For a joint's angle sensor we need a carrier that fixes a code disc on the rear end of the output tube. It must come off with one tool, because the circuit board behind it can't be removed otherwise.

Datum: the tube's end, z = 0; everything lies along +z.
- Tube: 8.98 across, with a flat 0.3 deep from z 0 to 4.2.
- Code disc: 16 bore, 29.5 outside, 1.4 thick, bonded. Its upper face must lie 0.4 from a reader chip whose face is at z = 6.0.
- Board: z 6.9 to 8.5, with a hole 11.4 across.
- Ball bearing on the same tube: its inner ring starts at z = 9.8 and is 10.67 outside; the rest of the bearing turns fast.
- Cover: a round well 20 across, with its floor at z = −0.35.

The load is only the disc's own inertia. 1,000 a year.

What matters is the 0.4 gap, and the disc must never reach the chip. So the hub has a neck that passes through the board and stops at the bearing's inner ring. Even pushed home, it leaves the disc a gap of 0.3.

The neck is 10.6 across: 0.4 clear of the board's hole, and just smaller than the inner ring, so it never touches the fast parts. In its right place, with the hub set flush with the tube's end before the screw is tightened, it ends at z = 9.7, 0.1 short of the bearing.

The body is 19 across and 4.2 high, narrow enough for the cover's well. The disc sits on its end face, centred on a step of 15.96 that leaves a film for the bond; its upper face comes to z = 5.6.

One M2 thread enters from the side at z = 2.1, and its set screw bears on the tube's flat. That fixes the angle, and marks on the tube can't jam the 9 mm bore. It is a small turned piece of 6061, tumbled and left bare.

The part in CadQuery (millimetres):

```python
"""Encoder hub."""

import cadquery as cq

SEAM = 0.3  # chamfer at the outside seams
BOND = 0.04  # room for retaining compound, on the diameter
TUBE_BEARING = (9, 14, 4.5)  # ball bearing 679-2RS on the tube: bore, outside, width
END_PLAY = 0.1
Z_TUBE = 1.2
Z_BOARD = 8.1
BOARD_T = 1.6
Z_PLATE = Z_BOARD + BOARD_T
CODE_DISC = (16, 29.5, 1.4)
CHIP_H = 0.9
READ_GAP = 0.4
Z_ROTOR = Z_PLATE + CHIP_H + READ_GAP
Z_OUTPUT_DISC = Z_BOARD - CHIP_H - READ_GAP - CODE_DISC[2]
ENCODER_HUB_D, ENCODER_NECK_D = 19, 10.6  # the neck reaches through the board; the tube's bearing stops it before the disc can meet the chip
SET_SCREW = 2


def half_section(*corners):
    """The (r, z) outline of a turned piece; a third number is the chamfer at that corner."""
    points = []
    for k, (r, z, *size) in enumerate(corners):
        for other in (corners[k - 1], corners[(k + 1) % len(corners)]) if size else ():
            way = cq.Vector(other[0] - r, other[1] - z).normalized() * size[0]
            points.append((r + way.x, z + way.y))
        if not size:
            points.append((r, z))
    return points


ENCODER_HUB_T = Z_OUTPUT_DISC - Z_TUBE
CODE_SEAT_R, CODE_TOP, ENCODER_HUB_H = (CODE_DISC[0] - BOND) / 2, ENCODER_HUB_T + CODE_DISC[2], Z_ROTOR - END_PLAY - Z_TUBE
ENCODER_HUB_SECTION = half_section(
    (TUBE_BEARING[0] / 2, 0, SEAM), (ENCODER_HUB_D / 2, 0, SEAM), (ENCODER_HUB_D / 2, ENCODER_HUB_T, 0.2), (CODE_SEAT_R, ENCODER_HUB_T), (CODE_SEAT_R, CODE_TOP, SEAM),
    (ENCODER_NECK_D / 2, CODE_TOP), (ENCODER_NECK_D / 2, ENCODER_HUB_H, 0.2), (TUBE_BEARING[0] / 2, ENCODER_HUB_H, 0.2))

hub = cq.Workplane("XZ").polyline(ENCODER_HUB_SECTION).close().revolve(360, (0, 0, 0), (0, 1, 0))
set_screw_hole = cq.Workplane("YZ").center(0, ENCODER_HUB_T / 2).circle(SET_SCREW / 2).extrude(ENCODER_HUB_D)

result = hub.cut(set_screw_hole)
```
